Wafers are rinsed with deionized water and dried in hot nitrogen inside a horizontal bowl of 248.4 mm bore whose axis falls 10 degrees to the rear; this part is its cylindrical wall, 300 a year, with little money for tooling. Depths count from the bowl's mouth and angles from the top, seen from the front: a 316L front ring has a 252.4 mm seat with its step at 16.3 mm, and a 316L back has a 248.2 mm spigot from 195 to 201.35 mm, ending at a collar. Outside sit a spray pad with eight 11 mm holes 30 degrees to the right, from 39.5 mm at 17 mm pitch, an ioniser boss with a 22 mm spigot 40 degrees to the left at 100 mm, and under the bowl a square drain box of 60.3 mm inside width centred at 167.5 mm; no crevice may hold water.

A deep-drawn bowl would need a press tool, so I roll this wall from sheet. It is 316L, 1.9 mm thick, welded to ring and back and then electropolished with them.

The openings are cut by laser after the wall has been rolled, welded along its seam and trued. Cut in the flat blank, the eight spray holes would leave only 81 of 185 mm of sheet along one line parallel to the rolls, and the wall would kink there instead of curving to fit the pad. The one seam runs along the top, away from standing water and between the spray and ioniser holes. At 185 mm long, the shell reaches from the ring's step to the back's collar.

The eight spray holes are 13 mm, 2 mm wider than the pad's. Each leaves a 1 mm rim of pad that can be welded from inside, so no gap stays open to the rinse; 4 mm of wall remains between holes. The ioniser's hole is 22.4 mm for its 22 mm spigot.

The drain opening is 54 mm square with 8 mm corners, and lies inside the drain box all round. Its rear edge is at 195 mm, level with the back's inner face, so water running down the slope finds no ledge to stand on.

The part in build123d (millimetres):

```python
"""Bowl shell. z is the depth from the bowl's mouth and y is up; seen from the front, x runs to the left."""

import math
from build123d import *

BOWL_ID, BOWL_T, BOWL_DEPTH = 248.4, 1.9, 195  # wall and depth
BOWL_R = BOWL_ID / 2 + BOWL_T
PANEL_T = 3.42
BREAK_T = 3.18
FLANGE_T = 12.7
SHELL_SEAT = 3
FLANGE_FRONT = PANEL_T + BREAK_T
FLANGE_BACK = FLANGE_FRONT + FLANGE_T
BACK_SPIGOT = 6.35
SHELL_FROM, SHELL_TO = FLANGE_BACK - SHELL_SEAT, BOWL_DEPTH + BACK_SPIGOT
SUMP_MOUTH = 54
SUMP_MOUTH_R = 8
SPRAY_ANGLE = 30
SPRAY_FROM = 26
NOZZLES = [(0, 13.5 + 17 * k) for k in range(8)]
NOZZLE_WELD_HOLE = 13
IONISER_ANGLE, IONISER_DEPTH = 40, 100  # it points down at the middle wafer
BOSS_HOLE = 22.4


def aimed(point, way, x=None):
    """A place at point whose z axis points along way."""
    return Location(Plane(point, x_dir=x, z_dir=way))


def circle_of(pcd, angles):
    return [(pcd / 2 * math.cos(math.radians(a)), pcd / 2 * math.sin(math.radians(a))) for a in angles]


CUT = Mode.SUBTRACT


def post(d, z0, z1, at=((0, 0),), mode=Mode.ADD):
    with Locations(*[(x, y, (z0 + z1) / 2) for x, y in at]):
        Cylinder(d / 2, abs(z1 - z0), mode=mode)


def bore(d, z0, z1, at=((0, 0),)):
    post(d, z0, z1, at, CUT)


def drill(d, depth, way, *points):
    """Holes that enter at points on a face that looks along way."""
    with Locations(*[aimed(point, way) for point in points]):
        Cylinder(d / 2, depth, align=(Align.CENTER, Align.CENTER, Align.MAX), mode=CUT)


with BuildPart() as shell:
    post(2 * BOWL_R, SHELL_FROM, SHELL_TO)
    bore(BOWL_ID, SHELL_FROM, SHELL_TO)
    for d, angle, depths in ((NOZZLE_WELD_HOLE, SPRAY_ANGLE, [SPRAY_FROM + y for _, y in NOZZLES]), (BOSS_HOLE, -IONISER_ANGLE, [IONISER_DEPTH])):
        x, y = circle_of(2 * BOWL_R, [90 + angle])[0]
        drill(d, 5, (x, y, 0), *[(x, y, depth) for depth in depths])
    with BuildSketch(Plane.XZ):
        with Locations((0, BOWL_DEPTH - SUMP_MOUTH / 2)):
            RectangleRounded(SUMP_MOUTH, SUMP_MOUTH, SUMP_MOUTH_R)
    extrude(amount=BOWL_R, mode=CUT)

result = shell.part
```
